A radiator and a charge cooler stand one behind the other on a generator's skid, held by a post at each side. Design one post to serve both sides, 400 a year.

Heights are above the deck, x runs back from the radiator's front, and y outward from the pack's side.

- **Pack:** M10 threads in its side at x = 40 and 130, heights 325 and 1,225. Its top is at 1,390.
- **Foot:** a 10 mm plate on the deck, welded under the post.
- **Fan shroud:** bolts with M8 to a face at x = 170, at y = 28, heights 445 and 1,105.
- **Brace:** a 30 mm square tube with its inner face at y = 46. It is welded to the post's rear edge at a height of about 1,190.
- **Load:** boost pushes it forward with at most 1.55 kN at a height of 1,215.
- **Lifting:** the assembled pack, about 150 kg, is slung from M12 shackles near its top.

What bolts to this post lies on one of two planes: the pack's side and the shroud's face. A channel offers both. Its web lies against the pack, and its flanges point outward, where bolts and brace can be reached.

It is cut by laser from 4 mm S235 and folded twice, 170 mm wide and 1,380 mm long. The width puts the rear flange on the shroud's face at x = 170. The flanges are 46 mm deep, so the brace lies against their edge and is welded there.

The boost acts 1,205 mm above the post's foot, so a post without its brace would see 1,550 × 1,205 = 1.87 kN m. The channel's section modulus is about 45,000 mm³, which gives 42 MPa. The brace spares the foot most of that moment.

Both flanges have the shroud's 9 mm holes and a 13.5 mm shackle hole 25 mm below the top. The web's four 11 mm holes are symmetrical. One piece, turned round, therefore fits either side.

The part in OpenSCAD (millimetres):

```openscad
// Radiator post. x runs back from the middle of its width, 85 behind the radiator's front; y runs outward from the pack's side;
// z runs up from the pack's mid-height, 775 above the deck.

$fn = 96;

CLEAR = [[4, 4.5], [5, 5.5], [6, 6.6], [8, 9], [10, 11], [12, 13.5], [16, 17.5]];
DECK = 400;  // top of the skid, above the ground
BEARER_H = 80;
MOUNT_H = 60;
SHAFT_HEIGHT = 355;
SHAFT_Z = DECK + BEARER_H + MOUNT_H + SHAFT_HEIGHT;
FAN_Z = 280;
PACK_Z = SHAFT_Z + FAN_Z;
PACK_HALF = 550;
RADIATOR_HALF_H = 615;
RADIATOR_POST_W = 170;
RADIATOR_POST_T = 4;
RADIATOR_POST_FLANGE = 46;
RADIATOR_FOOT = [186, 120, 10];
PACK_BOLT_X = [40, 130];
PACK_BOLT_Z = [-450, 450];
SHROUD_BOLT_Y = PACK_HALF + 28;
SHROUD_BOLT_Z = [-330, 330];
PACK_SLING_Z = RADIATOR_HALF_H - 25;

half = RADIATOR_POST_W / 2;
eps = 0.01;

// A rectangle standing on y = 0, with its two lower corners rounded.
module round_bottomed(w, h, r) {
    hull() {
        for (x = [r - w / 2, w / 2 - r])
            translate([x, r]) circle(r);
        translate([-w / 2, r]) square([w, h - r]);
    }
}

// Section of a sheet folded into a channel, with the given inner bend radius.
module folded_section(w, flange, t, radius) {
    difference() {
        round_bottomed(w, flange, radius + t);
        translate([0, t]) round_bottomed(w - 2 * t, flange, radius);
    }
}

// Hole through the web, at (x, z).
module drill_web(x, z, d) {
    translate([x, RADIATOR_POST_T + eps, z])
        rotate([90, 0, 0])
            cylinder(d = d, h = RADIATOR_POST_T + 2 * eps);
}

// Hole through both flanges, at (y, z).
module drill_flanges(y, z, d) {
    translate([0, y, z])
        rotate([0, 90, 0])
            cylinder(d = d, h = RADIATOR_POST_W + 2 * eps, center = true);
}

module post() {
    start = DECK + RADIATOR_FOOT[2] - PACK_Z;
    difference() {
        translate([0, 0, start])
            linear_extrude(height = RADIATOR_HALF_H - start)
                folded_section(RADIATOR_POST_W, RADIATOR_POST_FLANGE, RADIATOR_POST_T, RADIATOR_POST_T);
        for (x = PACK_BOLT_X, z = PACK_BOLT_Z)
            drill_web(x - half, z, lookup(10, CLEAR));
        for (z = SHROUD_BOLT_Z)
            drill_flanges(SHROUD_BOLT_Y - PACK_HALF, z, lookup(8, CLEAR));
        drill_flanges(SHROUD_BOLT_Y - PACK_HALF, PACK_SLING_Z, lookup(12, CLEAR));  // for the shackles that lift the pack
    }
}

post();
```
